Seed trays are pushed along a deck, one row at a time, by small swinging fingers on a carriage that moves to and fro 52 mm. Design the finger.

Take its pivot as datum, with x in the push direction.
- Pivot: a fixed bronze sleeve, 9.94 mm in diameter, with 3.3 mm between its end faces.
- The tray's top is 51.5 mm below the pivot. The finger pushes a cell wall at x = 96.5, on its top 5 mm.
- An adjusting screw points down at x = -28, its end 3 mm above the pivot. It must take the push and set the bite.
- On the return the finger must ride over the walls and fall back by its own weight.
- In the cell it has a strip 9 mm wide, between the seed's hollow and the cell's side.
- If a tray jams, each finger gets 157 N.
- Trays are soft plastic. Damp peat.
- 80 a year.

The finger works in one plane, so I cut it by laser from 3 mm stainless 304. That leaves 0.3 mm of play on the sleeve and 3 mm to either side in the cell. The pivot hole is reamed to 10 mm.

The pushing face is upright and reaches 56.5 mm below the pivot. Pushing there turns the point down into the cell, and a heel behind the pivot comes up against the screw. So the harder it pushes, the more firmly it stays in. Behind the point the underside slopes up at 28 degrees, and on the return the next wall lifts it. Lifting 5 mm takes about 3 degrees.

In a jam, 157 N at 54 mm below the pivot gives 8.5 N m, and 303 N on the heel screw. The section through the pivot hole, about 21 mm high, sees 43 MPa, far below the yield of 304.

Tumbling rounds the edges for the soft trays. An ear with a 7 mm hole stands above the point.

The model, in CadQuery:

```python
"""Pawl. The heel behind the pivot bears on its screw while the point pushes.

Drawn lying, with the pivot at the origin: x is the push direction, y is up.
"""

import cadquery as cq

TRAY_H = 45
BEAM_TOP = 750
SHEET = 1.5
DECK_Z = BEAM_TOP + SHEET
ROD_Z = 885
LINK_T = 3
PIVOT_D = 10
PAWL_DROP = 22
PAWL_BITE = 5
PAWL_REACH = 96.5
PAWL_TIP = DECK_Z + TRAY_H - PAWL_BITE - (ROD_Z - 15 - PAWL_DROP)
HEEL_X = -28
HEEL_Z = 3
PAWL_OUTLINE = [  # x, y, corner radius
    (HEEL_X - 5, HEEL_Z, 1), (-18, HEEL_Z, 6), (-3, 12, 10), (59, -10, 4), (76, 10, 9), (96, -4, 9), (74, -28, 5),
    (PAWL_REACH, PAWL_TIP + 8, 2), (PAWL_REACH, PAWL_TIP, 1), (PAWL_REACH - 4, PAWL_TIP, 2), (60, -39, 30), (-4, -10, 10), (HEEL_X - 5, -7, 3),
]
PAWL_EAR, PAWL_EAR_HOLE = (79, -4), 7


def rounded(corners):
    """An outline through (x, y, corner radius)."""
    points = [corner[:2] for corner in corners]
    outline = cq.Sketch().polygon(points + points[:1])
    for x, y, radius in corners:
        if radius:
            outline = outline.reset().vertices(cq.selectors.NearestToPointSelector((x, y, 0))).fillet(radius)
    return outline.reset()


pawl = (
    cq.Workplane("XY", origin=(0, 0, -LINK_T / 2))
    .placeSketch(rounded(PAWL_OUTLINE))
    .extrude(LINK_T)
    .faces(">Z")
    .workplane(origin=(0, 0, 0))
    .hole(PIVOT_D)
    .pushPoints([PAWL_EAR])
    .hole(PAWL_EAR_HOLE)
)

result = pawl
```
